A robot arm is bolted to the top of a floor stand, and this part joins the two. Positions are from its centre.

- Below: a square steel column, 250 mm outside and 238 mm inside. Its inside can't be reached once this part is on.
- Above: the arm's flat foot, 231 mm square, with four M12 screws at (±98, ±98) mm that reach 13.5 mm below the foot.
- Two 8 mm dowels at (0, ±104) mm place the foot; each sits 8 mm deep.
- The arm tips the joint with up to 650 N m and twists it with 480 N m.
- The foot must lie flat on it, and hands touch its edges.
- Indoors; 1,000 a year.

The screws end inside a closed column, so nuts are out and the part must carry the threads itself. A 15 mm plate of S235 takes the full 13.5 mm of each M12 screw, more than one diameter. Tipping pulls a screw with 650 / (2 × 0.196) = 1,660 N, only 21 mm inside the column's wall.

The plate is laser-cut 310 mm square, which leaves a 30 mm ledge round the column for a fillet weld. The weld's heat bows the plate, and the foot must lie flat, so it is cut from 18 mm stock and its top face is milled flat after welding, down to the drawn 15 mm. Threads and dowel holes are finished after that, because the heat would move them. The dowel holes are 9 mm deep and blind, so a dowel can't drop into the column. Both faces' edges are broken by 0.5 mm, the top's after milling. The column is powder-coated, but the top face stays bare and oiled: paint under the foot would settle and slacken the screws.

The part in build123d (millimetres):

```python
"""Pedestal top."""

from build123d import *

EDGE_BREAK = 0.5  # on the cut edges that a hand meets
BOLT_SQUARE = 196
FOOT_DOWELS = 208
TOP_PLATE = 310
PLATE_T = 15
TOP_DOWEL_DEPTH = 9
DOWN = (Align.CENTER, Align.CENTER, Align.MAX)


def corners(w, h):
    return [(i * w / 2, j * h / 2) for i, j in ((1, 1), (-1, 1), (-1, -1), (1, -1))]


def holes(at, spots, d, depth):
    with Locations(*[at.location * Pos(*spot) for spot in spots]):
        Cylinder(d / 2, depth, align=DOWN, mode=Mode.SUBTRACT)


def both_faces(plate):
    """The edges of a flat piece's two faces."""
    return plate.edges().group_by(Axis.Z)[0] + plate.edges().group_by(Axis.Z)[-1]


FOOT_DOWEL_SPOTS = [(0, FOOT_DOWELS / 2), (0, -FOOT_DOWELS / 2)]


def pedestal_top_outline():
    with BuildSketch() as outline:
        RectangleRounded(TOP_PLATE, TOP_PLATE, 3)
    return outline.sketch


top = Plane.XY.offset(PLATE_T)
with BuildPart() as plate:
    extrude(pedestal_top_outline(), amount=PLATE_T)
    chamfer(both_faces(plate), EDGE_BREAK)
    holes(top, corners(BOLT_SQUARE, BOLT_SQUARE), 12, PLATE_T)
    holes(top, FOOT_DOWEL_SPOTS, 8, TOP_DOWEL_DEPTH)

result = plate.part
```
